A quarter-turn actuator's shaft needs a stop that meets one screw when shut and another when open, 90 degrees apart and adjustable by 5 degrees each way. From the shaft's axis the two M8 screws stand 17 mm to left and right, with flat tips 7 mm across that end 12 mm behind the axis; the shaft is a 21 mm square with corners rounded to 25.9 mm. The stop sits between a gear below and a bearing above, 19 to 28 mm over the axis of the 75 mm cylinder that encloses it and along which it is put in, and takes 148 Nm at 8 bar; 3,000 a year.

At 17 mm from the axis, 148 Nm becomes 8.7 kN on one screw's tip, about 230 MPa over its flat end. That calls for steel, so I mill the cam from C45 flat bar, broach its square and blacken it. One outline runs through the full 9 mm.

Two flat faces, each 12 mm from the axis and at right angles to each other, meet the screws squarely at both ends of travel. When a stop is reset by some degrees, the screw bears on an edge of its tip, and that spot will bed in.

The outside radius is 24 mm, because at the cam's top the cylinder is only 24.9 mm wide on each side. Where the plate is cut away for the screws, a hub of 16.5 mm radius leaves 3.5 mm round the square's corners. Fillets of 7.2 mm blend the hub into the stop faces.

The part in build123d (millimetres):

```python
"""Stop cam, in its shut position: z = 0 is its underside, 19 mm over the cylinder's axis; the shaft's axis is z, and the screws come from +y, behind it."""

from math import hypot
from build123d import *

CUT, KEEP = Mode.SUBTRACT, Mode.INTERSECT
SQUARE_PLAY = 0.1
CAM_T = 9
CAM_SEAT = 26
CAM_AF = 21
CAM_HUB = 16.5
CAM_R = 24
STOP_Y = 12


def outline(points, mode=Mode.ADD):
    """A polygon in the open sketch; a third number rounds that corner."""
    with BuildSketch() as shape:
        Polygon(*[p[:2] for p in points], align=None)
        for x, y, r in (p for p in points if len(p) == 3):
            fillet(shape.vertices().sort_by_distance((x, y, 0))[0], r)
    add(shape.sketch, mode=mode)


def drafted(sketch, start, end, taper=0, plane=Plane.XY, mode=Mode.ADD):
    """Extrudes a sketch along the plane's normal; it narrows from start to end."""
    with BuildPart() as prism:
        extrude(sketch, abs(end - start))
        if taper:
            draft([f for f in prism.faces() if abs(f.normal_at().Z) < 0.5], Plane.XY, taper)
    solid = prism.part if end > start else prism.part.mirror(Plane.XY)
    add(plane.offset(start).location * solid, mode=mode)


def flatted(d, across_x, across_y, start, end, taper=0, mode=Mode.ADD):
    """A round with two or four flats, along z."""
    with BuildSketch() as section:
        Circle(d / 2)
        Rectangle(across_x, across_y or 2 * d, mode=KEEP)
    drafted(section.sketch, start, end, taper, mode=mode)


with BuildPart() as cam:
    with BuildSketch() as plate:
        Circle(CAM_R)
        outline([(STOP_Y, STOP_Y), (-30, STOP_Y), (-30, -30), (STOP_Y, -30)], KEEP)
        outline([(0, 0), (30, 0), (30, 30), (0, 30)], CUT)
        Circle(CAM_HUB)
        for at, r in ((CAM_HUB, 7.2), (CAM_R, 1)):
            fillet([v for v in plate.vertices() if abs(max(v.X, v.Y) - STOP_Y) + abs(hypot(v.X, v.Y) - at) < 0.01], r)
    extrude(amount=CAM_T)
    flatted(CAM_SEAT, CAM_AF + SQUARE_PLAY, CAM_AF + SQUARE_PLAY, 0, CAM_T, mode=CUT)

result = cam.part
```
